- Sits in the release joint between an air muscle and its ankle tendon. It carries the tendon's eye until an overload pin shears.
- Pin: 1.6 mm soft aluminium wire, crossing a 3 mm wide slot between two cheeks with 1.65 mm holes. The pin's axis is 5 mm from the slot's floor; the other end of the slot is open.
- Tendon: 1.5 mm stainless rope, crimped round this part in an eye of 3.2 mm centre-line radius, square to the pin.
- Load: up to 470 N in work. The strongest pin parts at 615 N, and must be cut at both cheeks, not bent.
- It stays in the eye when the rope is slack, when the pin is changed and after the pin has gone.
- Sweat; 20 a year.

The part has to be harder than the pin it cuts and must not rust against the rope, so it is turned from stainless 303 bar in one chucking.

It is 2.8 mm long in the 3 mm slot. That leaves 0.1 mm at each cheek, so the pin is sheared and has no room to bend. The 1.65 mm bore has no chamfers, because its mouths are the cutting edges. At 615 N the pin bears on it with 615 / (1.6 × 2.8) = 137 MPa.

The rope lies in a groove of 1 mm radius with a 4.8 mm root, which fits the eye's 4.9 mm opening. The rims are 6.2 mm across, so the eye can't slip off. Root and rope together reach 3.9 mm from the axis, clear of the slot's floor at 5 mm. A fine file takes the burrs off the rims in the lathe, before the part is cut off, as they would otherwise fray the rope. The end faces are then rubbed flat on a fine stone, which leaves the mouths of the bore sharp. The part must not be tumbled: that would round these cutting edges too.

The model, in CadQuery:

```python
"""Shear bush. Its rims keep it in the tendon's eye. The mouths of its bore have no chamfer: they cut the pin."""

import cadquery as cq

PIN_HOLE = 1.65
BUSH_D, BUSH_ROOT, BUSH_GROOVE, BUSH_L = 6.2, 4.8, 2, 2.8

groove = (
    cq.Workplane("XZ")
    .moveTo((BUSH_ROOT + BUSH_GROOVE) / 2, 0)
    .circle(BUSH_GROOVE / 2)
    .revolve(360, (0, 0, 0), (0, 1, 0))
)

bush = (
    cq.Workplane("XY")
    .workplane(offset=-BUSH_L / 2)
    .circle(BUSH_D / 2)
    .circle(PIN_HOLE / 2)
    .extrude(BUSH_L)
    .cut(groove)
)

result = bush
```
